This is the shaft of a 200 W servo motor, 50,000 a year. Positions run rearwards from the flange face.

- Customer's end: 14 h6, ending at -30, keyway 5 wide, 3 deep, 20 long, M5 thread 8 deep.
- Seal lip: 14 mm, at -8.
- Front bearing: 15 mm bore, 1 to 12, inner ring 21.4 mm outside. It is held both ways, with a 1 mm circlip (groove 14.3 × 1.1) in front.
- Magnet sleeve: 15 H7 bore, 20 mm outside, 20.5 to 49.5; it carries all the torque by its fit.
- Rear bearing: 10 mm bore, 58 to 66, inner ring 15.1 mm outside.
- Encoder hub: 6 mm bore, 6.3 mm deep, clamped by an M3 screw from behind against a shoulder at 73, with a shim of 0.2 to 0.8 mm between.

Loads are 245 N across the shaft at -25, 74 N along it, and 1.91 N m reversing, at up to 5000 rpm. Bearings and sleeve are pressed on from the ends.

Steps that only get smaller toward each end let every piece be pressed on, so the largest diameter, a 19 mm collar, sits between front bearing and magnet sleeve and is the shoulder for both. It stays below the bearing's 21.4 mm ring.

I turn the shaft from C45 bar and grind the seats between centres. The countersinks of the two threaded holes take the centres, so they are 60° cones, 1.04 mm deep at the M5 and 0.52 mm at the M3. At 90° they would be only 0.6 and 0.3 mm deep, and a 60° centre would bear only on the edge of the thread. C45 also lets the seal track be hardened. Undercuts 0.9 mm wide and 0.2 mm deep give the wheel its run-out at each shoulder. The sleeve's seat is 15.03 mm for a heavy press fit; the bearing seats are only 0.004 mm over size.

Bending is greatest at the front bearing: 245 N × 31.5 mm on 15 mm gives 23 MPa. The circlip groove sees about 22 MPa; even three times that for the notch is safe in C45. The groove's spare 0.1 mm lies under the bearing, so the clip has no end play. The keyway ends 2 mm in front of the seal lip.

CAD program (CadQuery, mm):

```python
"""Shaft."""

import math
import cadquery as cq

FRAME_AT = 12
LEAD_IN = 0.3
PITCH = {2: 0.4, 2.5: 0.45, 3: 0.5, 5: 0.8}
FRONT_BEARING, FRONT_BEARING_AT = (15, 35, 11, 21.4), 1  # 6202-2RS C3
REAR_BEARING, REAR_BEARING_AT = (10, 26, 8, 15.1), 58  # 6000-2RS C3
CLIP_T, CLIP_GROOVE, CLIP_SLOT = 1, 14.3, 1.1  # DIN 471 15 x 1
SHEETS = 58
SHEET_T = 0.5
STACK_AT, STACK_L = 20.5, SHEETS * SHEET_T
STACK_END = STACK_AT + STACK_L
CORE_BORE = 15
CORE_PRESS = 0.03
SHAFT_D, SHAFT_OUT, SHAFT_CHAMFER = 14, 30, 0.5
OUTPUT_D = SHAFT_D - 0.005  # the middle of h6
KEY_W, KEY_DEEP, KEY_L = 5, 3, 20
END_TAP, END_SINK = 8, 6.2
JOURNAL_AT, JOURNAL_PRESS = -1.7, 0.004  # the middle of k5
COLLAR_D, NECK_D, TAIL_D, TAIL_AT = 19, 13, 8, 67
STUB_D, HUB_AT, SHAFT_END, STUB_TAP, STUB_SINK = 6, 73, 79, 6, 3.6
UNDERCUT_W, UNDERCUT_DEEP = 0.9, 0.2  # run-out of the grinding wheel


def lean(depth, angle):
    return depth * math.tan(math.radians(angle))


def tap_drill(d):
    return round(d - PITCH[d], 2)


def drilled_depth(d, depth):
    """A blind tapped hole is drilled three pitches deeper than its thread."""
    return depth + 3 * PITCH[d]


def drill_point(d):
    return lean(d / 2, 31)


def ring(profile):
    """The solid of revolution of a profile of (radius, z) points."""
    return cq.Workplane("XZ").polyline(profile).close().revolve(360, (0, 0), (0, 1))


def tapped_hole(d, depth, sink=0):
    """A blind tapped hole that runs from z = 0 toward +z."""
    core, deep = tap_drill(d), drilled_depth(d, depth)
    mouth = [(sink / 2, 0), (d / 2, lean((sink - d) / 2, 60))] if sink else [(d / 2, 0)]  # a 60 degree cone, for the grinding centre
    return ring([(0, 0), *mouth, (d / 2, depth), (core / 2, depth), (core / 2, deep), (0, deep + drill_point(core))])


def seat(d, start, shoulder, chamfer_l=LEAD_IN):
    """A ground seat of the shaft, from its chamfered start to the undercut at its shoulder."""
    way = math.copysign(1, shoulder - start)
    under = shoulder - way * UNDERCUT_W
    return [(d / 2 - chamfer_l, start), (d / 2, start + way * chamfer_l), (d / 2, under), (d / 2 - UNDERCUT_DEEP, under), (d / 2 - UNDERCUT_DEEP, shoulder)]


FRONT_JOURNAL_D, REAR_JOURNAL_D = FRONT_BEARING[0] + JOURNAL_PRESS, REAR_BEARING[0] + JOURNAL_PRESS  # k5
FRONT_SEAT = seat(FRONT_JOURNAL_D, JOURNAL_AT, FRAME_AT, SHAFT_CHAMFER)
CORE_SEAT = seat(CORE_BORE + CORE_PRESS, STACK_END, STACK_AT, SHAFT_CHAMFER)
REAR_SEAT = seat(REAR_JOURNAL_D, TAIL_AT, REAR_BEARING_AT)
HUB_SEAT = seat(STUB_D - 0.02, SHAFT_END, HUB_AT)
CLIP_AT = FRONT_BEARING_AT - CLIP_T
SHAFT_FRONT = [(OUTPUT_D / 2 - SHAFT_CHAMFER, -SHAFT_OUT), (OUTPUT_D / 2, SHAFT_CHAMFER - SHAFT_OUT), (OUTPUT_D / 2, JOURNAL_AT), *FRONT_SEAT[1:], (COLLAR_D / 2, FRAME_AT)]
SHAFT_REAR = [*HUB_SEAT, (TAIL_D / 2, HUB_AT), (TAIL_D / 2, TAIL_AT), *REAR_SEAT, (NECK_D / 2, REAR_BEARING_AT), (NECK_D / 2, STACK_END), *CORE_SEAT, (COLLAR_D / 2, STACK_AT)]

# circlip groove: its spare width lies under the bearing, so the clip has no end play
clip_groove = cq.Workplane("XY").workplane(offset=CLIP_AT).circle(COLLAR_D / 2).circle(CLIP_GROOVE / 2).extrude(CLIP_SLOT)

# keyway, open at the end; the key is packed loose
keyway = (
    cq.Workplane("YZ")
    .workplane(offset=SHAFT_D / 2 - KEY_DEEP)
    .center(0, -SHAFT_OUT)
    .slot2D(2 * KEY_L, KEY_W, 90)
    .extrude(KEY_DEEP)
)

shaft = (
    ring([(0, -SHAFT_OUT), *SHAFT_FRONT, *SHAFT_REAR[::-1], (0, SHAFT_END)])
    .cut(clip_groove)
    .cut(keyway)
    .cut(tapped_hole(5, END_TAP, END_SINK).translate((0, 0, -SHAFT_OUT)))
    .cut(tapped_hole(3, STUB_TAP, STUB_SINK).rotate((0, 0, 0), (1, 0, 0), 180).translate((0, 0, SHAFT_END)))
)

result = shaft
```
